Two fingers draw a power supply out of its bay by this loop, with up to 150 N. It stands over a fan intake on two 7 mm washers, 45.25 mm between centres, and is held by M3 screws from behind that reach 6.5 mm past the washers; a plastic grip is later moulded over its outer side. With the grip's 3.5 mm beyond the rod's centre line, it may stand at most 37 mm above the washers, and the intake's guard rises 0.2 mm above them. Indoor air, bare metal in the hand, 60,000 a year.

A loop of 304 stainless wire needs no plating where fingers touch it, and it hardly shades the fan. CNC bending makes it in one go.

The wire is 4.5 thick. With 150 N in the middle of a 45.25 span, taken as a simple beam, the stress is 150 x 45.25 / 4 / 8.9 = 190 MPa, under the 210 of soft 304. The wire also leaves 0.75 of wall round an M3 thread.

The centre line rises 27 above the washers, which leaves about 24.5 for the fingers, and 40.8 across. With the grip it stands 30.5 high, inside the limit.

Bends of 15 radius are over three diameters, so the wire stays round. They leave 12 of straight leg, enough for a drill 9.5 deep. The thread runs 7.5, so a screw end at 6.5 doesn't bottom.

CAD program (CadQuery, mm):

```python
"""Handle rod."""

from math import sqrt
import cadquery as cq

M3 = 3
FAN_PITCH = 32
ROD_D, HANDLE_REACH, HANDLE_BEND, HANDLE_SPAN = 4.5, 27, 15, FAN_PITCH * sqrt(2)
ROD_TAP = 7.5
ROD_DRILL = 9.5


def handle_line(start):
    y = HANDLE_SPAN / 2
    return (
        cq.Workplane("XY")
        .moveTo(start, -y)
        .lineTo(HANDLE_REACH - HANDLE_BEND, -y)
        .tangentArcPoint((HANDLE_REACH, -y + HANDLE_BEND), relative=False)
        .lineTo(HANDLE_REACH, y - HANDLE_BEND)
        .tangentArcPoint((HANDLE_REACH - HANDLE_BEND, y), relative=False)
        .lineTo(start, y)
    )


def rod_blank():
    return (
        cq.Workplane("YZ")
        .moveTo(-HANDLE_SPAN / 2, 0)
        .circle(ROD_D / 2)
        .sweep(handle_line(0))
    )


ends = cq.Workplane("YZ").pushPoints([(-HANDLE_SPAN / 2, 0), (HANDLE_SPAN / 2, 0)])

rod = (
    rod_blank()
    .cut(ends.circle(M3 / 2).extrude(ROD_TAP))
    .cut(
        cq.Workplane("YZ")
        .pushPoints([(-HANDLE_SPAN / 2, 0), (HANDLE_SPAN / 2, 0)])
        .circle(1.25)
        .extrude(ROD_DRILL)
    )
)

result = rod
```
